Lets a fitter grease a linear ball bush while the slide stays in its machine.

- The bush sits in an aluminium block. A drilling leads to it from the block's outer face.
- From that face: a counterbore 6.7 mm wide and 1.5 mm deep, then M4 × 0.7 thread for a further 5.1 mm.
- Other equipment may pass close by, so nothing may stand out of the face.
- Filled with a hand gun that has a pointed nozzle. Between fillings, dust must stay out and grease in.
- 5 to 60 °C.
- 800 a year.

A usual cone-headed nipple would stand out of the block, so I choose a flush funnel nipple, a bought piece in turned steel.

Its head is 6.5 mm across and 1.5 mm high, and fills the counterbore exactly to the face. The M4 shank is 4 mm long, so it ends 1.1 mm before the thread does and the head always seats.

The funnel narrows from 4 mm at the face to the hexagon that drives the nipple, which is 2.9 mm across its corners. The cone between them opens at 99°, and centres and seals a nozzle pressed in by hand. A point between 81° and 99° would rest on the hexagon's edges and leak at its corners. A slimmer one goes past them to the round mouth of the bore, and seals there only if its tip is small enough to enter. So the gun gets the nozzle that the nipple's maker lists for it.

A 1.6 mm ball under the funnel closes the 1.2 mm bore against dust. Held fast in the bore, it would let no grease pass. So the nipple is bought with a loose ball, on a spring in a chamber 2 mm wide: the gun's pressure opens it, and the spring shuts it again and keeps the grease in. The chamber leaves as much room round the ball as the bore has, and 0.57 mm of wall inside the thread. The shank's end is rolled in to 1.2 mm and carries the spring. Ball and spring come fitted, so the program draws only the body round them.

There is no room for a spanner round a sunk head. A 2.5 mm hexagon is therefore cut into the funnel, and a plain key drives it.

CAD program (build123d, mm):

```python
"""Grease nipple. Body of a flush funnel nipple, with a hexagon to drive it and a chamber for a ball and its spring.

z = 0 is the counterbore's floor, 1.5 mm below the block's outer face; z points out of the block.
The ball, 1.6 mm across, and its spring are loose in the chamber and aren't drawn.
"""

from collections import namedtuple
from build123d import *

Tapped = namedtuple("Tapped", "d pitch thread drill depth")
NIPPLE_D = 6.5
NIPPLE_H = 1.5
NIPPLE_L = 4
NIPPLE_TAP = Tapped(4, 0.7, 6.6, 3.3, 12)
BORE_R, CHAMBER_R = 0.6, 1  # as much room round the ball as in the bore
SEAT_Z = -0.4  # the bore's lower edge, which the ball shuts; the ball stays below the hexagon's floor
RIM_Z = 0.3 - NIPPLE_L  # top of the rolled-in rim that carries the spring


def turned(profile, axis=Axis.Z):
    """A solid of revolution from (radius, place along the axis)."""
    with BuildPart() as body:
        with BuildSketch(Plane.XZ):
            Polygon(*(profile if axis == Axis.Z else [(x, r) for r, x in profile]), align=None)
        revolve(axis=axis)
    return body.part


def socket(across, depth, top):
    with BuildSketch(Plane.XY.offset(top)) as hexagon:
        RegularPolygon(across / 2, 6, major_radius=False)
    extrude(hexagon.sketch, -depth, mode=Mode.SUBTRACT)


with BuildPart() as nipple:
    add(turned([(BORE_R, -NIPPLE_L), (1.5, -NIPPLE_L), (NIPPLE_TAP.d / 2, 0.5 - NIPPLE_L), (NIPPLE_TAP.d / 2, 0), (NIPPLE_D / 2, 0),
                (NIPPLE_D / 2, NIPPLE_H), (2, NIPPLE_H), (BORE_R, 0.3),
                (BORE_R, SEAT_Z), (CHAMBER_R, SEAT_Z), (CHAMBER_R, RIM_Z), (BORE_R, RIM_Z)]))
    socket(2.5, 1.4, NIPPLE_H)

result = nipple.part
```
